- Three of these hold the two discs of a track sprocket parallel, with 28 mm between their faces.
- They stand on a 21 mm circle. A 12 mm coupling runs up the middle, so its surface is 4.5 mm from each pillar's axis.
- An M3 x 8 screw comes through each disc, which is 2 mm thick, into each end.
- The sprocket passes 0.2 N m at stall, in both directions. Assume that all of it crosses from one disc to the other through the three pillars.
- The assembler must be able to hold the pillar while tightening.
- Dry indoor use; 18,000 a year.

The torque gives each pillar 0.2 N m / 10.5 mm / 3 = 6.3 N sideways. With both ends held by the discs, the bending moment is 6.3 x 14 = 89 N mm.

Brass C360 hexagon bar, 4.7 mm across flats, leaves 0.85 mm of wall outside an M3 thread. The section there has a modulus of about 9 mm³, so the stress is near 10 MPa. The hexagon also gives a spanner its grip with no extra cut, and its corners stay 1.8 mm clear of the coupling.

I saw, face, drill and tap it, and brass makes that quick at this volume. The 28 mm length is the one dimension that sets the disc spacing. Each screw reaches 6 mm into the pillar, so 7.5 mm of thread at each end is enough and the middle stays solid.

The part in build123d (millimetres):

```python
"""Sprocket pillar."""

from math import cos, radians, tan
from build123d import *

PILLAR_AF, PILLAR_CHAMFER = 4.7, 0.4
PILLAR_CORNER = PILLAR_AF / 2 / cos(radians(30))
SPROCKET_PILLAR_L = 28
PILLAR_THREAD_L, PILLAR_DRILL_L = 7.5, 9.5  # depths from each end; the drill's point goes deeper still
TAP_DRILL = {2: 1.6, 3: 2.5, 4: 3.3}
DRILL_POINT, MOUTH = 118, 0.15
UP = (Align.CENTER, Align.CENTER, Align.MIN)


def point_depth(d):
    return d / 2 / tan(radians(DRILL_POINT / 2))


def tapped_hole(plane, d, thread_l, drill_l):
    """A blind thread that runs into the plane, with its tap drill and the drill's point."""
    drill = TAP_DRILL[d]
    with BuildPart(mode=Mode.PRIVATE) as hole:
        with BuildSketch(Plane.XZ):
            Polygon((0, 0), (0, -drill_l - point_depth(drill)), (drill / 2, -drill_l), (drill / 2, -thread_l), (d / 2, -thread_l), (d / 2, -MOUTH), (d / 2 + MOUTH, 0), align=None)
        revolve(axis=Axis.Z)
    return plane * hole.part


def pillar_blank(length):
    with BuildPart() as blank:
        Cylinder(PILLAR_CORNER, length, align=UP)
        chamfer(blank.edges().filter_by(GeomType.CIRCLE), PILLAR_CHAMFER)
        with BuildSketch():
            RegularPolygon(PILLAR_AF / 2, 6, major_radius=False)
        extrude(amount=length, mode=Mode.INTERSECT)
    return blank.part


blank = pillar_blank(SPROCKET_PILLAR_L)
holes = [tapped_hole(end, 3, PILLAR_THREAD_L, PILLAR_DRILL_L) for end in (-Plane.XY, Plane.XY.offset(SPROCKET_PILLAR_L))]
with BuildPart() as pillar:
    add(blank)
    add(holes, mode=Mode.SUBTRACT)

result = pillar.part
```
